- Three motor leads, each 3 mm over its insulation, pass up through a machined window in an aluminium wall. This part keeps the window's edges off them.
- Datum: the wall's flat outer face, with the window's centre as origin.
- Window: 30 x 12 mm, corner radius 5.5.
- The wall's inner face is a bore of 140.2 mm, so the wall is 7.4 thick at the window's middle and 9.0 at its two ends.
- The leads stand side by side, 4.75 mm apart. They are already through the window when this part goes on from outside.
- Windings lie 12.8 mm below the outer face. Above it the leads bend over, with their undersides 4 mm up.
- Vibration from a machine tool; winding heat up to 155 °C.
- It must stay in place without tools or glue. Quantity: 3,000 a year.

Heat of 155 °C and a part that must squeeze through its own window point to silicone, pressed in a two-part mould.

The bush is a sleeve with a 1.2 mm wall, leaving an opening of 27.6 x 9.6 that slides easily over three loose leads. A flange 0.8 thick reaches 1.5 mm past the window all round and stops it at the outer face. It stays below the bent leads.

The wall is thickest at the window's ends, 9.0 mm, so the neck is 9.3 long. Below it a bead stands out by 0.6 and springs under the wall at those ends. The bead tapers over its last 1.5 mm to lead the bush in. The whole reaches 10.8 mm down, 2 mm short of the windings.

CAD program (build123d, mm):

```python
"""Lead bush. Its flange lies on z = 0, and its bead springs out under the housing's wall."""

from build123d import *

WINDOW_L = 12
WINDOW_W = 30
WINDOW_R = 5.5
BUSH_WALL, BUSH_FLANGE, BUSH_NECK, BUSH_BEAD = 1.2, 0.8, 9.3, 0.6  # lines the window


def oblong(length, width, radius):
    with BuildSketch() as face:
        RectangleRounded(length, width, radius)
    return face.sketch


def bush_outline(z, grow):
    return Pos(0, 0, z) * oblong(WINDOW_W + 2 * grow, WINDOW_L + 2 * grow, WINDOW_R + grow)


with BuildPart() as bush:
    extrude(bush_outline(0, 1.5), amount=BUSH_FLANGE)
    extrude(bush_outline(0, 0), amount=-BUSH_NECK)
    loft([bush_outline(-BUSH_NECK, BUSH_BEAD), bush_outline(-BUSH_NECK - 1.5, -0.2)])
    extrude(bush_outline(0, -BUSH_WALL), amount=BUSH_NECK + 2, both=True, mode=Mode.SUBTRACT)

result = bush.part
```
